The face of a toy robot is a dark, glossy panel through which sixteen orange-red lights show as eyes; unlit, nothing behind it should be seen. It lies in a recess of the curved head, about 46 mm wide and 60 mm tall from the front and 1 mm deep. The recess has an opening of about 42 x 32 mm in its floor, about 18 mm above its lower edge, and the nearest piece behind comes within 1 mm of that floor. The head is of white plastic, the recess floor too; it is about 72 mm wide and curves in both directions. Children touch the panel, and it must survive falls indoors. We need 100,000 a year.

Over the opening this panel is unsupported, so it needs a tough, clear material. Acrylic is glossier but cracks more easily in a fall. I take smoked polycarbonate: it passes the red light and hides the dark parts behind. It is injection moulded in a polished tool.

The tint alone doesn't hide the white floor round the opening. If it passes half the red light, about a fifth comes back from white plastic (0.5 x 0.85 x 0.5), and the floor shows as a reddish frame. So I have the panel's back sprayed black outside the opening before it is glued in, with a paint made for polycarbonate. The coat reaches about 0.5 mm in past the opening's edge, more than the panel's 0.12 mm of play, and leaves about 41 x 31 mm clear for the lights. A coat of 0.02 mm leaves 0.04 mm for the glue. The glue holds on the paint, so the paint's grip must be tested on the first panels.

The piece is a skin that follows the head's curve, about 1.3 mm thick. It fills the 1 mm recess, less 0.06 mm for the black coat and the glue, and stands 0.4 mm proud. Nothing reaches inward past the recess floor, where another piece is close. The outline is 0.12 mm smaller than the recess all round, so that the panel drops in without force. Its edges flare by 0.6° toward the front, like the recess, and the panel goes in from the front. A fine groove, about 0.6 mm wide and 0.25 mm deep, crosses the chin and leaves about 1.1 mm there.

CAD program (FreeCAD, mm):

```python
"""Visor."""

import math
import FreeCAD as App
import Part
from FreeCAD import Vector


def both(half):
    """An outline that is symmetric about a = 0, from its half with a >= 0."""
    return [*half, *[(-p[0], *p[1:]) for p in reversed(half) if p[0]]]


DRAFT = 1.0
RIB_DRAFT = 0.6
GLUE_GAP = 0.06  # trims lie in recesses of the shells
SEAM_DEEP = 0.25
HEAD_ROWS = [(330.5, 20, 19, 16.5), (333, 26, 24.8, 21.3), (338, 31.2, 30.7, 27), (347, 34.8, 35.3, 32), (358, 36, 36.7, 34), (370, 35.8, 36, 34.5), (381.5, 32.5, 32.7, 32.5),
             (389.5, 27.3, 27.5, 27.8), (396.5, 18.3, 18.3, 19.3), (400.3, 9.5, 9.5, 10), (401.6, 2.5, 2.5, 2.7)]
VISOR = [(21.3, 326), (23.2, 362, 150), (23, 387.5, 11), (0, 391.3, 70)]
CHIN_SEAM = [(0, 336.3, 70), (23.6, 339, 7), (23.6, 360)]
VISOR_BACK = -20
VISOR_RECESS = 1
VISOR_PROUD = 0.4


def tan(degrees):
    return math.tan(math.radians(degrees))


def outline(corners, h, grow=0):
    """A closed wire across the y axis through corners (x, z) or (x, z, radius), moved outward by grow."""
    flat = [Vector(c[0], c[1], 0) for c in corners]
    turn = math.copysign(1, sum(p.cross(q).z for p, q in zip(flat, flat[1:] + flat[:1])))
    runs = []
    for k, p in enumerate(flat):
        come = (p - flat[k - 1]).normalize()
        go = (flat[(k + 1) % len(flat)] - p).normalize()
        p = p + Vector(come.y + go.y, -come.x - go.x, 0) * (turn * grow / (1 + come.dot(go)))
        if len(corners[k]) > 2 and corners[k][2]:
            r = max(corners[k][2] + grow * math.copysign(1, turn * come.cross(go).z), 0.1)
            half = math.acos(come.dot(go)) / 2
            inward = (go - come).normalize()
            runs.append([p - come * (r * math.tan(half)), p + inward * (r * (1 / math.cos(half) - 1)), p + go * (r * math.tan(half))])
        else:
            runs.append([p])
    runs = [[Vector(p.x, h, p.y) for p in run] for run in runs]
    edges = []
    for run, after in zip(runs, runs[1:] + runs[:1]):
        if len(run) > 1:
            edges.append(Part.Arc(*run).toShape())
        edges.append(Part.LineSegment(run[-1], after[0]).toShape())
    return Part.Wire(edges)


def pad(corners, h0, h1, draft=DRAFT, grow=0):
    """The outline extruded from h0 to h1; it narrows on the way by the draft, or widens if that is negative."""
    end = outline(corners, h1, grow - abs(h1 - h0) * tan(draft))
    return Part.makeLoft([outline(corners, h0, grow), end], True, True)


def oval(a0, a1, high, full=2.0):
    """Half a superellipse from a0 to a1 as points (a, height); its ends lean in for draft."""
    points = []
    for k in range(13):
        c, s = -math.cos(k * math.pi / 12), math.sin(k * math.pi / 12) if 0 < k < 12 else 0
        r = (abs(c) ** full + s**full) ** (-1 / full)
        points.append(((a0 + a1) / 2 + r * c * ((a1 - a0) / 2 - r * s * high * tan(1.5)), r * s * high))
    return points


def offset(net, grow):
    """The net of a skin moved outward along its normals. Its rims stay in the parting plane, and its end rows stay flat."""
    last, wide = len(net) - 1, len(net[0]) - 1
    moved = []
    for i, row in enumerate(net):
        moved.append([])
        for j, p in enumerate(row):
            normals = [(net[a + 1][b] - net[a][b + 1]).cross(net[a + 1][b + 1] - net[a][b]).normalize()
                       for a in (i - 1, i) for b in (j - 1, j) if 0 <= a < last and 0 <= b < wide]
            n = sum(normals, Vector())
            n = Vector(n.x, n.y * (0 < j < wide), n.z).normalize()
            way = n * (len(normals) / sum(n.dot(m) for m in normals))
            if i in (0, last):
                level, end = Vector(n.x, n.y, 0), 1 if i else -1
                way = level * ((way.Length - n.z * end) / level.Length**2) + Vector(0, 0, end)
            moved[-1].append(p + way * grow)
    return moved


def spline(points, start, end, pace):
    """A smooth cubic edge through the points at the parameters pace; start and end are its full end derivatives."""
    last = len(points) - 1
    steps = [b - a for a, b in zip(pace, pace[1:])]
    slopes = [start] + [Vector() for _ in range(last - 1)] + [end]
    # the inner slopes that make the curvature continuous
    for _ in range(60):
        for k in range(1, last):
            g, h = steps[k - 1], steps[k]
            pull = (points[k] - points[k - 1]) * (3 * h / g) + (points[k + 1] - points[k]) * (3 * g / h)
            slopes[k] = (pull - slopes[k - 1] * h - slopes[k + 1] * g) * (0.5 / (g + h))
    poles = [points[0], points[0] + start * (steps[0] / 3)]
    for k in range(1, last):
        near = points[k] + slopes[k] * (steps[k] / 3)
        far = points[k + 1] - slopes[k + 1] * (steps[k] / 3)
        poles.append(near + (near - far) * (steps[k - 1] / steps[k]))
    poles += [points[-1] - end * (steps[-1] / 3), points[-1]]
    curve = Part.BSplineCurve()
    curve.buildFromPolesMultsKnots(poles, [4] + [1] * (last - 1) + [4], pace, False, 3)
    return curve.toShape()


def skin(rows, grow=0):
    """The front half of a sculpted body, standing on its parting plane y = 0. Each row is (z, points), and each point is (across, height).
    grow thickens it, and both ends take draft."""
    middle, half = (rows[0][0] + rows[-1][0]) / 2, (rows[-1][0] - rows[0][0]) / 2
    net = [[Vector(p[0], p[1], s) for p in points] for s, points in rows]
    net = offset(net, grow) if grow else net
    guide = net[len(net) // 2]
    pace = [float(sum((guide[k + 1] - guide[k]).Length ** 0.5 for k in range(j))) for j in range(len(guide))]

    def framed(p, s):
        return Vector(p.x, -p.y, p.z - p.y * tan(DRAFT) * (s - middle) / half)

    def leaving(row, k, way):
        """A row's tangent at its end k. At the rim it keeps leaning in, for draft."""
        near = (row[k + way] - row[k]) * (1 / (pace[k + way] - pace[k]))
        rise = Vector(0, near.y, 0)
        return rise + (near - rise) * (0.5 if (near - rise).Length > rise.Length * tan(3) else 1)

    wires = []
    for row, (s, _) in zip(net, rows):
        start, end = framed(leaving(row, 0, 1), s), framed(leaving(row, len(row) - 1, -1), s)
        wires.append(Part.Wire([spline([framed(p, s) for p in row], start, end, pace)]))
    faces = Part.makeLoft(wires, False, False, False, 8).Faces
    closers = [Part.LineSegment(framed(row[-1], middle), framed(row[0], middle)).toShape() for row in (net[0], net[-1])]
    rim = [e for f in faces for e in f.Edges if abs(e.CenterOfMass.y) < 1e-3]
    faces += [Part.Face(Part.Wire([*wires[0].Edges, closers[0]])),
              Part.Face(Part.Wire([*wires[-1].Edges, closers[1]])),
              Part.Face(Part.Wire([rim[0], closers[0], rim[1], closers[1]]))]
    shell = Part.Compound(faces)
    shell.sewShape()
    return Part.makeSolid(shell.Shells[0])


def inlay(body, cutter, proud, deep):
    """A trim that lies in a shell's recess: the part of its skin that the cutter marks out."""
    return body(proud).common(cutter).cut(body(GLUE_GAP - deep))


def seam(strip, floor):
    """The groove of a seam: what lies of the strip above the solid that is its floor."""
    return strip.cut(floor)


def face_skin(grow=0):
    return skin([(z, oval(-wide, wide, front, 2.15)) for z, wide, front, back in HEAD_ROWS], grow)


def visor_cutter(grow=0):
    return pad(both(VISOR), VISOR_BACK + grow, -45, -RIB_DRAFT, grow)


def chin_seam():
    outer, inner = [pad(both(CHIN_SEAM), -20, -40, -way * RIB_DRAFT, way * 0.2) for way in (1, -1)]
    below = Part.makeBox(100, 50, 50, Vector(-50, -50, 300))
    return seam(outer.cut(inner).common(below), face_skin(VISOR_PROUD - SEAM_DEEP))


visor = inlay(face_skin, visor_cutter(-0.12), VISOR_PROUD, VISOR_RECESS)  # the gap behind it takes the black coat and the glue
visor = visor.cut(chin_seam())

result = visor
Part.show(result)
```
